- An upright beside a lift's mast, which carries its limit switches.
- Datum: top of the mast's foot plate. The beam's underside is at 2,681.
- Front: a foot bracket at 55 and six switches, centred at 386, 578, 1,110, 1,731, 1,928 and 2,283. Each switch must be movable up and down to suit the site.
- Outer side: a stop button at 1,353.
- Rear: a cable duct, fixed at 651 and 2,501.
- All of these have pairs of M5 screws, 40 apart in height.
- The side toward the mast carries nothing.
- A clamp with jaws 40 apart grips the front and rear faces from 22 to 70 below the beam.
- Light loads, damp air; 120 a year.

Six switches that must slide call for a slot along the whole height, and so do the duct and the button on two other faces. A stock aluminium profile of 40 × 40 has just that: an 8 mm T-slot in three faces, 12 deep, and a smooth fourth face, which is turned to the mast. Its 40 mm also fits the clamp.

So the only work is one saw cut at each end. There is nothing to drill, and a switch moves by loosening two screws in its slot nut. Drilled steel tube would fix the heights, which differ from site to site.

The length is 2,665. That leaves 6 mm over the foot plate and 10 mm under the beam, so the rail never wedges between them and the clamp holds it at any height in between. Bare aluminium stands up to the damp.

The model, in build123d:

```python
"""Switch rail. Z = 0 is its lower end, 6 above the mast's foot plate; +X is the outer side and -Y the front.

UPRIGHT_FROM and UPRIGHT_TO are heights above the floor, which lies 209 below the foot plate's top.
"""

from build123d import *

UPRIGHT_W = 40
UPRIGHT_FROM = 215
UPRIGHT_TO = 2880
CUT = Mode.SUBTRACT


def prism(points, plane, length, radius=0, mode=Mode.ADD):
    """A polygon, with rounded corners, pushed along its plane's normal."""
    with BuildSketch(plane) as outline:
        with BuildLine():
            Polyline(*points, close=True)
        make_face()
        if radius:
            fillet(outline.vertices(), radius)
    extrude(outline.sketch, amount=length, dir=plane.z_dir, mode=mode)


RAIL_CHAMBER = [(-17, -17), (-12, -17), (-12, -9), (-6, -4), (-6, 4), (-12, 9), (-12, 17), (-17, 17)]


def switch_rail_outline():
    """A 40 x 40 profile with an 8 mm T-slot in three faces; the fourth, toward the mast, is smooth."""
    a = UPRIGHT_W / 2
    side = [(a, 2 - a), (a, -4.1), (a - 4, -4.1), (a - 4, -10), (a - 7, -10), (a - 12, -5), (a - 12, 5), (a - 7, 10), (a - 4, 10), (a - 4, 4.1), (a, 4.1), (a, a - 2)]
    return [(round(p.X, 2), round(p.Y, 2)) for k in range(4) for x, y in (side if k != 2 else side[::11]) for p in [Vector(x, y).rotate(Axis.Z, 90 * k)]]


with BuildPart() as part:
    prism(switch_rail_outline(), Plane.XY, UPRIGHT_TO - UPRIGHT_FROM)
    prism(RAIL_CHAMBER, Plane.XY, UPRIGHT_TO - UPRIGHT_FROM, mode=CUT)

result = part.part
```
